Close the rear roof hatch of an outdoor robot. The drive motors and the brakes' hand releases are reached through it, so the cover comes off whenever a dead robot has to be towed. Heights are above the roof plate; the datum is the hatch's centre.

- Hatch rim: 12 mm high, centre line 512 mm across by 271 mm along.
- Seal: a 6.35 mm thick sponge strip on the rim, to be squeezed to about 4.5 mm.
- Fixing: eight M5 standoffs, threaded right through and open to the hull below, tops at 16.5 mm. Six stand 278 mm either side of centre, at 157.5 mm ahead, 19.5 mm ahead and 157.5 mm behind; two stand on the centre line, at the front and rear rows.
- Rain should not be driven straight at the seal; water that gets in must drain.
- Space on the roof: 620 × 380 mm.
- 40 a year.

A shallow upside-down tray does this: the top presses the seal, and the edges keep driven rain off it. It is 1.5 mm DC01, laser-cut, with four edges bent down, 596 × 355 mm outside.

The standoffs set the height. With the underside at 16.5 mm over a 12 mm rim, the sponge is left 4.5 mm, a squeeze of 29%, however hard the screws are tightened.

The edges drop 16 mm and end 0.5 mm above the roof. They hide the rim and seal from driven rain but never touch the paint, and water runs out beneath. Corners are left open by small gaps, which lets all four edges be bent without welding and gives more drainage.

Eight 5.5 mm holes match the standoffs. All lie outside the seal line, but the standoffs' threads open into the hull, so a leaking screw hole could drip inside. Medium threadlocker on the screws seals the threads; it must be renewed each time the cover goes back on. The folded edges stiffen the sheet between screws.

CAD program (CadQuery, mm):

```python
"""Rear cover. y points to the robot's stern, and the hatch's centre lies at y = 564.5; z = 0 is the cover's underside,
16.5 above the roof plate."""

import math
import cadquery as cq

SIDES = (-1, 1)
CLEAR = {5: 5.5, 6: 7, 8: 9}  # clearance holes by thread; M6 is coarse, for the welded hull
SKIN = 1.5
COVER_X, COVER_EDGE, COVER_DROP = 298, 20, 16
REAR_COVER, REAR_COVER_SCREWS = (387, 742), (407, 545, 722)
CORNER_GAP = 1.8


def flange(reach, length, drop):
    """A flange folded down on the +x side, its outer face at x = reach, with an inner bend radius of one thickness."""
    bend = reach - 2 * SKIN
    diagonal = math.sqrt(0.5)
    return (
        cq.Workplane("XZ")
        .moveTo(bend, 0)
        .lineTo(bend, SKIN)
        .threePointArc((bend + 2 * SKIN * diagonal, -SKIN + 2 * SKIN * diagonal), (reach, -SKIN))
        .lineTo(reach, -drop)
        .lineTo(reach - SKIN, -drop)
        .lineTo(reach - SKIN, -SKIN)
        .threePointArc((bend + SKIN * diagonal, -SKIN + SKIN * diagonal), (bend, 0))
        .close()
        .extrude(length / 2, both=True)
    )


def tray(half_x, half_y, drop):
    """A cover whose underside lies on z = 0, with a flange folded down from every edge and open corners."""
    sheet = cq.Workplane("XY").rect(2 * (half_x - 2 * SKIN), 2 * (half_y - 2 * SKIN)).extrude(SKIN)
    side = flange(half_x, 2 * (half_y - SKIN - CORNER_GAP), drop)
    end = flange(half_y, 2 * (half_x - SKIN - CORNER_GAP), drop)
    for wall, angle in ((side, 0), (end, 90), (side, 180), (end, 270)):
        sheet = sheet.union(wall.rotate((0, 0, 0), (0, 0, 1), angle))
    return sheet


def cover_seats(ys):
    return [(side * (COVER_X - COVER_EDGE), y) for side in SIDES for y in ys] + [(0, ys[0]), (0, ys[-1])]


def roof_cover(ends, screws):
    return (
        tray(COVER_X, (ends[1] - ends[0]) / 2, COVER_DROP)
        .translate((0, (ends[0] + ends[1]) / 2, 0))
        .faces(">Z")
        .workplane(origin=(0, 0, 0))
        .pushPoints(cover_seats(screws))
        .hole(CLEAR[5])
    )


result = roof_cover(REAR_COVER, REAR_COVER_SCREWS)
```
